- Seals the joint where dusty air passes from the floor nozzle of a robot vacuum cleaner into its removable dust box.
- Nozzle: an upright duct with a flat top edge about 1.8 wide. The opening is 55 long and 9 deep at the middle; its front edge bows forward by 3 from ends 6 deep. Corners R1.5.
- Dust box: a flat underside with the same opening, 2 mm above the duct when seated. The seal goes with the box.
- The box may sit up to 0.6 off centre either way.
- A thin plastic lid holds the box down, so the seal may push back with no more than about 2 N.
- About 300 Pa, dust and some damp; the joint opens at every emptying.
- Needed: 200,000 a year.

The push limit decides the material. A soft EPDM sealing foam, 3 thick, fills the 2 mm gap when squeezed by a third, at about 3 kPa. The ring's area is some 430 mm², so it pushes back with at most 430 x 0.003 = 1.3 N. Harder foam would bow the lid.

The inside follows the opening exactly, so the ring leaves no ledge for fluff. The ring is 3.2 wide although the duct's edge is only 1.8. If the box sits 0.6 off centre, the edge still meets foam all round.

It is a flat shape of one thickness, so it is cut from self-adhesive sheet on a steel-rule die and stuck to the box. The box comes straight down on the duct, and the foam is pressed rather than rubbed.

The part in FreeCAD (millimetres):

```python
"""Throat gasket."""

import FreeCAD as App
import Part
from FreeCAD import Vector

SLOT_L = 55
SLOT_W = 9
SLOT_Y = -41
FOAM = 3  # soft EPDM sealing foam, squeezed by a third at 3 kPa; a harder one would bow the lid


def slot_outline(grow=0):
    half, back = SLOT_L / 2 + grow, SLOT_Y + SLOT_W / 2 + grow
    corner = SLOT_Y - 1.5 - grow
    sides = Part.makePolygon([
        Vector(-half, corner, 0),
        Vector(-half, back, 0),
        Vector(half, back, 0),
        Vector(half, corner, 0),
    ])
    front = Part.Arc(
        Vector(half, corner, 0),
        Vector(0, SLOT_Y - SLOT_W / 2 - grow, 0),
        Vector(-half, corner, 0),
    ).toShape()
    outline = Part.Face(Part.Wire(sides.Edges + [front])).extrude(Vector(0, 0, FOAM))
    uprights = [e for e in outline.Edges if e.BoundBox.ZLength > FOAM / 2]
    return outline.makeFillet(1.5 + grow, uprights)


gasket = slot_outline(3.2).cut(slot_outline())

result = gasket
Part.show(result)
```
